- The pinion sits on a servo motor's shaft and drives the first gear stage of a robot's wrist.
- Datum: the motor's flange face, measured along the shaft.
- Shaft: 22 mm, from a collar at 7 mm to its end at 55 mm; key 6 mm wide and 32 mm long; M6 thread in the end for a screw and a 35 mm washer.
- Mating gear: 71 teeth, module 2, 20°, from 37 to 55 mm. Its axis is 105 mm away.
- Torque 6.4 N·m lasting, 19 N·m peak, reversing; about 3,400 rpm at top speed.
- Runs in grease. Some backlash is needed, but little.
- Motor and pinion go in together through an 80 mm hole.
- Quantity: 400 a year.

A centre distance of 105 mm and 71 teeth of module 2 leave 34 teeth for the pinion. Its 72 mm tip circle passes the 80 mm hole.

The tooth force is small: 19 / 0.034 = 560 N at peak. Wear and noise matter more, since the pitch line runs at 12 m/s. I therefore hob the pinion from 16MnCr5, case-harden it and grind bore and flanks.

- **Teeth:** they run from 35 to 56 mm and pass the gear by 2 mm and 1 mm, so small errors along the shaft cost no contact width. Each is 0.08 mm thin for backlash.
- **Hub:** 40 mm across, it reaches back to the shaft's collar. About 6 mm of steel remains over the keyway.
- **Clamping:** the pinion stands 1 mm past the shaft's end, so the washer presses on the pinion and holds it against the collar.
- **Keyway:** broached right through.
- **Bore:** with a sharp end, a fillet at the foot of the shaft's collar would hold the hub off it. Both ends have a 1 mm chamfer, turned before hardening; at the collar it clears a fillet of up to 1 mm radius.

The part in CadQuery (millimetres):

```python
"""Wrist pinion."""

import math
import cadquery as cq

# AC servo motor 400 V 2 kW, 6.4 N m and 6 A at 3000 rpm, 19 N m and 20 A at peak, up to 5000 rpm, with oil seal, 24 V brake and absolute encoder
shaft, shaft_length = 22, 55
key_width, keyway_hub = 6, 2.8
MOTOR_COLLAR = 7
BORE_CHAMFER = 1  # clears a fillet at the foot of the shaft's collar

module, pinion_teeth = 2, 34
z, width, motor_z = 100, 18, 155
hub = 40
edge = 0.5
BACKLASH = 0.08  # of the module


def polar(radius, angle):
    return (radius * math.cos(math.radians(angle)), radius * math.sin(math.radians(angle)))


def turned():
    """z = 0 is the motor's flange face, and the shaft points to -z; the teeth stand a little past the mating gear's on both sides."""
    low, high = -shaft_length - 1, z + width + 2 - motor_z
    tip_r, hub_r, bore_r = module * (pinion_teeth + 2) / 2, hub / 2, shaft / 2
    outside = [
        (tip_r - edge, low),
        (tip_r, low + edge),
        (tip_r, high - edge),
        (tip_r - edge, high),
        (hub_r, high),
        (hub_r, -MOTOR_COLLAR - edge),
        (hub_r - edge, -MOTOR_COLLAR),
    ]
    bore = [
        (bore_r + BORE_CHAMFER, -MOTOR_COLLAR),
        (bore_r, -MOTOR_COLLAR - BORE_CHAMFER),
        (bore_r, low + BORE_CHAMFER),
        (bore_r + BORE_CHAMFER, low),
    ]
    return cq.Workplane("XZ").polyline(outside + bore).close().revolve(360, (0, 0, 0), (0, 1, 0))


def gear_outline(module, teeth):
    """Involute teeth of 20 degrees with rounded roots, one of them on +x."""
    pitch_r = module * teeth / 2
    base_r, root_r, tip_r = pitch_r * math.cos(math.radians(20)), pitch_r - 1.25 * module, pitch_r + module + 0.2
    involute = lambda r: math.degrees(math.tan(a := math.acos(min(base_r / r, 1))) - a)
    half = lambda r: math.degrees((math.pi - BACKLASH) * module / 2 / (2 * pitch_r)) + involute(pitch_r) - involute(r)
    blend, lean = (0.3 + 2.5 / teeth) * module, math.acos(min(base_r / root_r, 1))
    start_r = root_r + blend * (1 - math.sin(lean))
    foot = half(start_r) + math.degrees(blend * math.cos(lean) / root_r)
    radii = [start_r + (tip_r - start_r) * k / 6 for k in range(7)]
    edges = []
    for k in range(teeth):
        middle = 360 * k / teeth
        rising, falling = ([cq.Vector(polar(r, middle + side * half(r))) for r in radii] for side in (-1, 1))
        feet = [cq.Vector(polar(root_r, middle + turn)) for turn in (-foot, foot, 360 / teeth - foot)]
        edges += [
            cq.Edge.makeTangentArc(rising[0], rising[0] - rising[1], feet[0]),
            cq.Edge.makeSpline(rising),
            cq.Edge.makeLine(rising[-1], falling[-1]),
            cq.Edge.makeSpline(falling[::-1]),
            cq.Edge.makeTangentArc(falling[0], falling[0] - falling[1], feet[1]),
            cq.Edge.makeLine(feet[1], feet[2]),
        ]
    return cq.Wire.assembleEdges(edges)


def keyway(start, end):
    """The keyway in a hub on the motor's shaft, DIN 6885."""
    return cq.Workplane("XY", origin=(0, 0, start)).box(shaft / 2 + keyway_hub, key_width, end - start, centered=(False, True, False))


teeth = cq.Workplane("XY").newObject([gear_outline(module, pinion_teeth)]).toPending().extrude(-shaft_length - 2)

result = turned().intersect(teeth).cut(keyway(-shaft_length - 2, 0))
```
